A small servo moves a push rod, outward to fold a drone's leg and inward to lower it, and the leg must stay put at both ends with the power off. The rod, 1.5 mm thick with a 4 mm eye, lies in the plane taken as zero; a bush of 6 mm bore spans 3 to 8 mm from it, and the servo's face is at 8.2 mm, with a 25-tooth spline of 3.9 mm, 3.2 mm high and tapped M2. The rod's far pivot must come to 122.64 and 114.28 mm from the shaft. A straight wall 3.58 mm from the shaft's axis, parallel to the rod's line, can serve as a stop at both ends. Knocks on the leg pull the rod with up to 310 N; 4,000 cranks a year.

To hold without power, the crank goes 5° past dead centre at both ends and lies on the wall. The radius follows: (122.64 − 114.28) / (1 + cos 5°) = 4.19 mm. Past dead centre the pin stands 0.38 mm toward the wall, so a web 3.2 mm to each side of its middle touches at 3.58.

310 N would ruin a servo's shaft. The crank therefore has its own journal, 5.94 mm in diameter and 5.15 long, and the spline inside it passes only torque. At the web the hollow journal sees about 55 MPa.

The rod turns on a 3.95 mm pin, 1.7 mm high, tapped M2.5 for a retaining screw. A counterbore sinks the servo's M2 screw head below the rod.

Free-cutting steel allows the fine broached spline; a 0.5 mm space behind it takes the chips. The piece is turned, broached, milled to the web's shape, and nickel plated against rust.

The model, in FreeCAD:

```python
"""Servo crank. Its journal carries the rod's pull into the bush; the servo's spline, inside it, gives only torque.
z = 0 is the journal's end at the servo, 8 mm from the rod's plane, and z runs toward the rod."""

import math
import FreeCAD as App
import Part
from FreeCAD import Vector

M2_CLEAR = 2.2
LEAD_IN = 0.3
HINGE_U, HINGE_W = 145.5, 12.5
SWING = 105
SERVO_U = 28
LEVER, LEVER_ANGLE, OVER_CENTRE = 5.3, -27, 5
ROD = 1.5
ROD_PLAY = 0.1
CRANK_PIN_D = 3.95
WEB_R, WEB, JOURNAL_D, JOURNAL_LONG = 3.2, 2, 5.94, 5.15
SPLINE_TEETH, SPLINE_D, SPLINE_ROOT, SPLINE_PLAY, SPLINE_IN, CHIP_ROOM = 25, 3.9, 3.4, 0.02, 3, 0.5  # servo spline 25T, 3.9
HORN_SEAT_D = 4
HORN_SEAT_Z = 4.8
PIN_TOP_V = ROD / 2 + ROD_PLAY


def polar(radius, angle, centre=(0, 0)):
    return (centre[0] + radius * math.cos(math.radians(angle)), centre[1] + radius * math.sin(math.radians(angle)))


SHAFT = (SERVO_U, 0)
DOWEL = polar(LEVER, LEVER_ANGLE, (HINGE_U, HINGE_W))
DOWEL_DOWN = polar(LEVER, LEVER_ANGLE - SWING, (HINGE_U, HINGE_W))
CRANK = (math.dist(SHAFT, DOWEL) - math.dist(SHAFT, DOWEL_DOWN)) / (1 + math.cos(math.radians(OVER_CENTRE)))


def spline_corners(grow=0):
    return [polar((SPLINE_ROOT if n % 2 else SPLINE_D) / 2 + grow, 180 * n / SPLINE_TEETH) for n in range(2 * SPLINE_TEETH)]


def slot(length, radius, height, z):
    a, b = Vector(0, -radius, z), Vector(length, -radius, z)
    c, d = Vector(length, radius, z), Vector(0, radius, z)
    outline = Part.Wire([
        Part.LineSegment(a, b).toShape(),
        Part.Arc(b, Vector(length + radius, 0, z), c).toShape(),
        Part.LineSegment(c, d).toShape(),
        Part.Arc(d, Vector(-radius, 0, z), a).toShape(),
    ])
    return Part.Face(outline).extrude(Vector(0, 0, height))


web_top = JOURNAL_LONG + WEB

journal = Part.makeCylinder(JOURNAL_D / 2, JOURNAL_LONG)
journal = journal.makeChamfer(LEAD_IN, [e for e in journal.Edges if e.BoundBox.ZMax < LEAD_IN])
web = slot(CRANK, WEB_R, WEB, JOURNAL_LONG)
pin = Part.makeCylinder(CRANK_PIN_D / 2, 2 * PIN_TOP_V, Vector(CRANK, 0, web_top))
crank = journal.fuse(web).fuse(pin).removeSplitter()

corners = [Vector(x, y, 0) for x, y in spline_corners(SPLINE_PLAY)]
spline = Part.Face(Part.makePolygon(corners + corners[:1])).extrude(Vector(0, 0, SPLINE_IN))
crank = crank.cut(spline)
crank = crank.cut(Part.makeCylinder(SPLINE_ROOT / 2, SPLINE_IN + CHIP_ROOM))
crank = crank.cut(Part.makeCylinder(M2_CLEAR / 2, web_top))
crank = crank.cut(Part.makeCylinder(HORN_SEAT_D / 2, web_top - HORN_SEAT_Z, Vector(0, 0, HORN_SEAT_Z)))
crank = crank.cut(Part.makeCylinder(2.5 / 2, WEB + 2 * PIN_TOP_V, Vector(CRANK, 0, JOURNAL_LONG)))  # M2.5

result = crank
Part.show(result)
```
